- Lifts one corner of a spraying drone. It turns anticlockwise seen from above; 16,000 are needed a year.
- Must lift 97 N at about 2,350 rpm for 4.1 N m, and 190 N at 3,300 rpm for 8 N m, for seconds.
- Datum: the motor's axis, at its seating face. A 15.95 mm spigot centres the propeller and stands 13 mm high.
- It seats on a ring 25 mm across and on four pads just under 10 mm across. M4 screws enter the pads 34 mm along the blades and 8 mm to each side.
- A flat plate, 88 × 30 × 2 mm, clamps it from above. The screws are 20 mm long and need at least 7 mm of thread.
- Largest diameter: 940 mm, which stays 12 mm clear of an aerial. The aerial stands on a rear arm, its near side 482 mm from the axis, and reaches 25 mm above the datum.
- Spray, sun, grit and crop strikes. Users replace it at the farm. Its mirror image, for the two clockwise motors, fits the same seat.

Crop strikes make this a spare part, so it must be cheap to repeat. That favours one moulding in PA6-GF30 over laid-up carbon. The price is a heavier, softer blade.

The diameter is 914 mm, which clears the aerial by 25 mm. The blade is widest, 72 mm seen from above, at 108 mm from the axis, and its angle falls from 23° there to 8° at the tip.

A blade of about 0.1 kg centred near 0.2 m pulls 2.4 kN at 3,300 rpm. The hub is therefore 38 mm wide and 10 mm thick, and the root leaves it at 36 × 9.6 mm, with no sharp step. The tips stand 15 mm higher than the roots, so this pull offsets part of the bending from lift.

Solid nylon 10 mm thick would void. Five rows of flutes from below, 3.2 mm wide and 6 mm deep, leave ribs of about 4 mm along the span. Those in line with the screws stop short of the pads. With hub and plate, a 20 mm screw keeps 8 mm of thread. Fatigue must be tested.

The mirror image fits this motor too, but would push down and tip the drone over. Only a mark warns the user, so "CCW" and an arrow, 3 mm high and raised 0.3 mm, stand on both edges of the hub's top, where the plate leaves almost 4 mm bare. Mirrored, the letters would read backwards: the clockwise propeller's designer is asked to put "CW" in their place, at the same size. The four motors look alike, so the arms' designer is asked for a label on each tube, beside the motor, with that motor's letters and arrow 10 mm high.

The model, in FreeCAD:

```python
"""Propeller CCW."""

import math
import FreeCAD as App
import Part
from FreeCAD import Vector

SIDES = (1, -1)  # signs for the two faces of a blade, and for the two sides of the middle
DRAFT = 1


def both(points):
    """The points and their mirror images in y, in order round the outline."""
    return [*points, *[(p[0], -p[1], *p[2:]) for p in reversed(points) if p[1]]]


def slope(angle):
    return math.tan(math.radians(angle))


PROP_BORE = 16
PROP_SCREWS = both([(-34, 8), (34, 8)])
PROP_HUB = (90, 38)
PROP_HUB_T = 10
BLADE = [(44, 36, 0, 0, 0, 9.6, 9), (62, 42, -2, 0, 10, 8.4, 4), (84, 60, -7, 0, 21, 6.3, 1.5), (108, 72, -9, 0, 23, 5, 1), (150, 70, -8, 2, 20, 4.7, 1), (210, 62, -6, 4, 16, 4.5, 1),
         (280, 53, -4, 7, 13, 4, 1), (350, 43, -3, 10, 11, 3.5, 1), (410, 33, -3, 13, 9, 2.8, 1), (440, 26, -4, 14, 8, 2.3, 1), (457, 16, -7, 15, 8, 1.8, 1)]
BLADE_EDGE_DRAFT, BLADE_CAMBER, BLADE_SHARES = 10, 0.04, (0, 0.03, 0.12, 0.3, 0.52, 0.76, 1)
FLUTE_W, FLUTE_PITCH, FLUTE_DEPTH, FLUTE_END, FLUTE_TWIST, FLUTE_BLEND = 3.2, 7, 6, 96, 23, 1  # they core hub and roots out from below, and leave ribs along the span
FLUTE_SPANS = [(7.5, PROP_SCREWS[1][0] - 5), (PROP_SCREWS[1][0] + 5, FLUTE_END)]  # those in line with the screws stop short of their seats
FLUTES = [(11, FLUTE_END, 0), (-FLUTE_END, FLUTE_END, 2 * FLUTE_PITCH), *[(*span, s * FLUTE_PITCH) for span in FLUTE_SPANS for s in SIDES]]  # from, to, across
MARK_T, MARK_Y = 0.3, -18.4  # the marks stand between the plate's edge and the hub's
LETTER_C = [(0, 0, 1), (2, 0), (2, 0.6), (0.6, 0.6, 0.4), (0.6, 2.4, 0.4), (2, 2.4), (2, 3), (0, 3, 1)]
LETTER_W = [(0, 3), (0.8, 0), (1.4, 0), (1.8, 1.6), (2.2, 0), (2.8, 0), (3.6, 3), (3, 3), (2.5, 1.1), (2.1, 2.6), (1.5, 2.6), (1.1, 1.1), (0.6, 3)]
ARROW = [(0, 1.1), (3.4, 1.1), (3.4, 0), (6, 1.5), (3.4, 3), (3.4, 1.9), (0, 1.9)]
MARKS = [(LETTER_C, -8.3), (LETTER_C, -5.5), (LETTER_W, -2.7), (ARROW, 2.3)]  # shape, left end; the clockwise propeller needs its own letters


def corners(points, radius=0, inset=0, z=0):
    """For each corner of a counterclockwise polygon moved in by inset: where its round starts, passes and ends."""
    found = []
    for k, point in enumerate(points):
        before, here, after = (Vector(*points[(k + i) % len(points)][:2], z) for i in (-1, 0, 1))
        u, v = (here - before).normalize(), (after - here).normalize()
        turn = math.atan2(u.cross(v).z, u.dot(v))
        inward = Vector(-(u.y + v.y), u.x + v.x, 0).normalize()
        here = here + inward * (inset / math.cos(turn / 2))
        r = point[2] if len(point) > 2 else radius
        r = max(r - inset * math.copysign(1, turn), 0.3) if r else 0
        reach = r * abs(math.tan(turn / 2))
        found.append((here - u * reach, here + inward * math.copysign(r / math.cos(turn / 2) - r, turn), here + v * reach))
    return found


def outline(points, radius=0, inset=0, z=0):
    """A polygon with rounded corners; a third number is that corner's own radius."""
    rounds, edges = corners(points, radius, inset, z), []
    for (start, middle, end), following in zip(rounds, [*rounds[1:], rounds[0]]):
        if (end - start).Length > 1e-6:
            edges.append(Part.Arc(start, middle, end).toShape())
        if (following[0] - end).Length > 1e-6:
            edges.append(Part.LineSegment(end, following[0]).toShape())
    return Part.Wire(edges)


def centred(length, width):
    x, y = length / 2, width / 2
    return [(-x, -y), (x, -y), (x, y), (-x, y)]


def pad(points, z0, z1, radius=0, draft=0):
    """Extrudes an outline from z0 to z1; it narrows on the way by the draft."""
    inset = abs(z1 - z0) * slope(draft)
    return Part.makeLoft([outline(points, radius, 0, z0), outline(points, radius, inset, z1)], True, True)


def half_turn(shape):
    return shape.rotated(Vector(0, 0, 0), Vector(0, 0, 1), 180)


def blade_point(row, share, face):
    """A point of a blade's section, share of the chord behind the leading edge; face: 1 the back, -1 the underside, 0 between."""
    radius, chord, sweep, rise, angle, thick, edge = row
    y = sweep + (chord - abs(face) * edge * slope(BLADE_EDGE_DRAFT)) * (0.5 - share)
    fullness = 2.6 * math.sqrt(share) * (1 - share)
    camber = BLADE_CAMBER * chord * min(angle / 10, 1) * (4 * share * (1 - share) - 0.5)
    return Vector(radius, y, PROP_HUB_T / 2 + rise + (y - sweep) * slope(angle) + camber + face * (edge + (thick - edge) * fullness) / 2)


def blade_section(row):
    back, under = ([blade_point(row, share, face) for share in BLADE_SHARES] for face in SIDES)
    curves = []
    for points in (back, under[::-1]):
        curve = Part.BSplineCurve()
        curve.interpolate(Points=points, Parameters=[float(k) for k in range(len(points))])
        curves.append(curve.toShape())
    trailing = Part.Arc(back[-1], blade_point(row, 1, 0), under[-1]).toShape()
    leading = Part.Arc(under[0], blade_point(row, 0, 0), back[0]).toShape()
    return Part.Wire([curves[0], trailing, curves[1], leading])


def slot(start, end, y, r, z):
    """An outline with round ends of radius r about start and end."""
    return Part.Wire([
        Part.LineSegment(Vector(start, y - r, z), Vector(end, y - r, z)).toShape(),
        Part.Arc(Vector(end, y - r, z), Vector(end + r, y, z), Vector(end, y + r, z)).toShape(),
        Part.LineSegment(Vector(end, y + r, z), Vector(start, y + r, z)).toShape(),
        Part.Arc(Vector(start, y + r, z), Vector(start - r, y, z), Vector(start, y - r, z)).toShape(),
    ])


def blade_flute(start, end, y):
    """Its floor is level in the hub, and twists with the blade until it runs out of the underside."""
    knee, rise, mouth, top = PROP_HUB[0] / 2, y * slope(FLUTE_TWIST), -2, 2 * PROP_HUB_T
    r = FLUTE_W / 2
    flute = Part.makeLoft([slot(start + r, end - r, y, r, mouth),
                           slot(start + r, end - r, y, r - (top - mouth) * slope(DRAFT), top)], True, True)

    knees = [(-knee, FLUTE_DEPTH, 40), (knee, FLUTE_DEPTH, 40)] if y else []  # the middle flute is level all along
    floor = [(-FLUTE_END, FLUTE_DEPTH - rise), *knees, (FLUTE_END, FLUTE_DEPTH + rise)]
    above = Part.Face(outline([*floor, (FLUTE_END, top), (-FLUTE_END, top)], z=PROP_HUB[1]))
    above = above.rotated(Vector(0, 0, 0), Vector(1, 0, 0), 90).extrude(Vector(0, 2 * PROP_HUB[1], 0))
    flute = flute.cut(above)

    # the floor's rim, without the lines across the floor at the knees
    rim = [e for e in flute.Edges if e.BoundBox.ZMin > mouth + 1 and e.BoundBox.XLength > 0.5]
    return flute.makeFillet(FLUTE_BLEND, rim)


def make_propeller_ccw():
    """Each root leaves the hub with nearly its full section, and thins into the aerofoil."""
    blade = Part.makeLoft([blade_section(row) for row in BLADE], True, False, False, 8)
    hub = [pad(centred(*PROP_HUB), PROP_HUB_T / 2, z, 2, 2) for z in (0, PROP_HUB_T)]
    propeller = hub[0].fuse(hub[1]).multiFuse([blade, half_turn(blade)]).removeSplitter()

    flutes = [blade_flute(*row) for row in FLUTES]
    propeller = propeller.cut(flutes).cut([half_turn(flute) for flute in flutes])

    holes = [Part.makeCylinder(PROP_BORE / 2, PROP_HUB_T)]
    for x, y in PROP_SCREWS:
        holes.append(Part.makeCone(4.2 / 2 + PROP_HUB_T * slope(0.6), 4.2 / 2, PROP_HUB_T, Vector(x, y, 0)))
    propeller = propeller.cut(holes)

    marks = []
    for shape, start in MARKS:
        mark = pad([(start + x, MARK_Y + y, *r) for x, y, *r in shape], PROP_HUB_T - 0.5, PROP_HUB_T + MARK_T, draft=DRAFT)
        marks += [mark, half_turn(mark)]  # each edge is read from its own side, and its arrow points the way the edge moves
    return propeller.multiFuse(marks).removeSplitter()


result = make_propeller_ccw()
Part.show(result)
```
